This rod joins the piston of a small air cylinder to its tool plate and carries 196 N in push and slightly less in pull, with no side load. The seats at its two ends are 27.4 mm apart: an M2.5 screw from the plate enters one end by 5.5 mm, and an M3 screw from the piston enters the other by 4.3 mm. A 3/16 inch U-cup and a 4.81 mm bronze bush run on it, and with the slide retracted the seal's pocket begins 3.7 mm from the plate end. The other end sits 4 mm deep in a 4.8 mm socket in the piston, where an O-ring of 4.5 mm bore seals round it. Fitters must be able to undo either screw by itself; 1,200 rods a year.

The seal sets the diameter, 4.76 mm, and asks for a smooth surface that does not rust. Stainless 303 turns and taps easily, and the rod is then ground centreless and polished.

Each end is tapped 6.6 mm deep, more than its screw reaches. To hold the rod while one screw is turned, it has two flats, 4 mm across and 2.5 mm long, for a thin spanner. They lie between 0.8 and 3.3 mm from the plate end, so they stop 0.4 mm short of the seal's pocket when the slide is retracted and never run under the lip in service. The seal is fitted over the plate end, though, so it must cross the sharp edges of the flats once: a thin sleeve, put into the seal from the front, has to carry the lip over them and is then drawn off over the plate end.

The smallest section is the end face around the M3 screw. About 6.9 mm² remain there, so 196 N gives 28 MPa, besides the screw's own clamping. Both ends taper by 0.2 mm on the radius over 0.7 mm, the piston end to enter its O-ring without cutting it, the plate end to find its way into the sleeve.

CAD program (FreeCAD, mm):

```python
"""Piston rod. Origin: the middle of the end toward the tool plate."""

import FreeCAD as App
import Part
from FreeCAD import Vector

M2_5 = (2.5, 0.45)
M3 = (3, 0.5)
ROD_TAP_DEPTH = 6.6
ROD_D, ROD_L, ROD_CHAMFER, ROD_CHAMFER_L = 4.76, 27.4, 0.2, 0.7  # 3/16 inch rod
ROD_FLATS, ROD_FLAT_AT, ROD_FLAT_L = 4, 0.8, 2.5  # for a thin 4 mm spanner; they stay ahead of the rod seal


def tapped_hole(shape, origin, normal, thread, depth, csk=None):
    """A blind thread in the face at origin, and its tap drill 1.5 pitches deeper."""
    d, pitch = thread
    csk_r = (csk or d + 0.4) / 2
    into = -normal
    shape = shape.cut(Part.makeCone(csk_r, 0, csk_r, origin, into))
    shape = shape.cut(Part.makeCylinder(d / 2, depth, origin, into))
    return shape.cut(Part.makeCylinder(tap_drill(thread) / 2, drill_depth(thread, depth), origin, into))


def tap_drill(thread):
    return round((thread[0] - thread[1]) * 20) / 20


def drill_depth(thread, depth):
    return round(depth + 1.5 * thread[1] + 0.05, 1)


def flats(shape, across, start, length):
    """Two flats on a round about the Z axis, facing along X."""
    for k in (-1, 1):
        corner = Vector(k * across - across / 2, -across, start)
        shape = shape.cut(Part.makeBox(across, 2 * across, length, corner))
    return shape


r, end = ROD_D / 2, ROD_D / 2 - ROD_CHAMFER
points = [(0, 0), (end, 0), (r, ROD_CHAMFER_L), (r, ROD_L - ROD_CHAMFER_L), (end, ROD_L), (0, ROD_L), (0, 0)]
profile = Part.Face(Part.makePolygon([Vector(x, 0, z) for x, z in points]))
rod = profile.revolve(Vector(0, 0, 0), Vector(0, 0, 1), 360)
rod = flats(rod, ROD_FLATS, ROD_FLAT_AT, ROD_FLAT_L)
for size, z, out in ((M2_5, 0, -1), (M3, ROD_L, 1)):
    rod = tapped_hole(rod, Vector(0, 0, z), Vector(0, 0, out), size, ROD_TAP_DEPTH, size[0] + 0.2)

result = rod.removeSplitter()
Part.show(result)
```
